The swivel joint of a robot arm is sealed by a rubber lip seal, 130 × 145 × 6 mm, that turns with the upper part. This ring gives the lip a surface to run on, because the base is soft cast aluminium. It sits on a spigot of the base, 124 mm across and 8 mm high, and rests on the milled face round it. Measured up from that face, the seal fills 1 to 7 mm and its lip bears about 6 mm up. The upper part, with its seal, is lowered over the ring from above. Swivel speed is 455°/s, with water and dust outside and 0 to 40 °C around. 4,000 are needed a year.

The lip needs a hard, smooth track that does not rust, so I use stainless 420. The ring is turned from tube and hardened to 52 HRC. Then the bore is ground and the track plunge ground, which leaves no spiral marks to pump water under the lip. The lip's speed is modest: π × 0.13 m × 1.26 turns a second = 0.5 m/s.

A press fit holds the ring and seals it to the base. The bore is 0.08 mm under the spigot, which at 20 °C puts at most 200,000 × 0.08 / 124 = 130 MPa of tension in the ring. In the cold the aluminium shrinks more than the steel. From 20 to 0 °C the fit loses about 0.03 mm and stays tight.

The ring is 10 mm high, 2 mm more than the spigot. Its top 2 mm is a 20° cone that spreads the lip as the seal comes down. That leaves 8 mm of cylinder, and the lip bears about 6 mm up, so the cylinder reaches 2 mm past it. In a ring only as high as the spigot, the cylinder would end 6 mm up: the lip would bear on the very edge of the cone, and a seal that sits slightly high would run on the cone and could leak. The space above the spigot is free for the extra 2 mm.

CAD program (FreeCAD, mm):

```python
"""S seal sleeve."""

import math

import FreeCAD as App
import Part
from FreeCAD import Vector

LEAD = 0.5
SEAL = dict(S=(130, 145, 6), L=(94, 106, 7), U=(70, 80, 6), R=(80, 88, 5), B=(49, 57, 4), T=(40, 47, 4))
S_SPIGOT, SLEEVE_PRESS = 124, 0.08  # the S seal runs on a hardened, ground sleeve, pressed on this spigot of the base; its interference
BASE_TOP = 200
BASE_BOSS = 208
SLEEVE_OVER = 2  # the sleeve stands this far over the spigot, so that its track reaches past the seal's lip


def turned_piece(profile):
    points = [Vector(x, 0, z) for x, z in profile]
    face = Part.Face(Part.makePolygon(points + points[:1]))
    return face.revolve(Vector(0, 0, 0), Vector(0, 0, 1), 360)


def seal_sleeve_profile(stock=0.0):
    """The sleeve, with stock for grinding on its bore and its track. A 20 degree cone leads the lip on."""
    bore, track, width, slope = (S_SPIGOT - SLEEVE_PRESS) / 2, SEAL["S"][0] / 2, BASE_BOSS - BASE_TOP + SLEEVE_OVER, math.tan(math.radians(20))
    return [(track + stock, 0), (track + stock, width - 2 - stock / slope), (track - 2 * slope, width), (bore - stock, width), (bore - stock, LEAD + stock), (bore + LEAD, 0)]


result = turned_piece(seal_sleeve_profile())
Part.show(result)
```
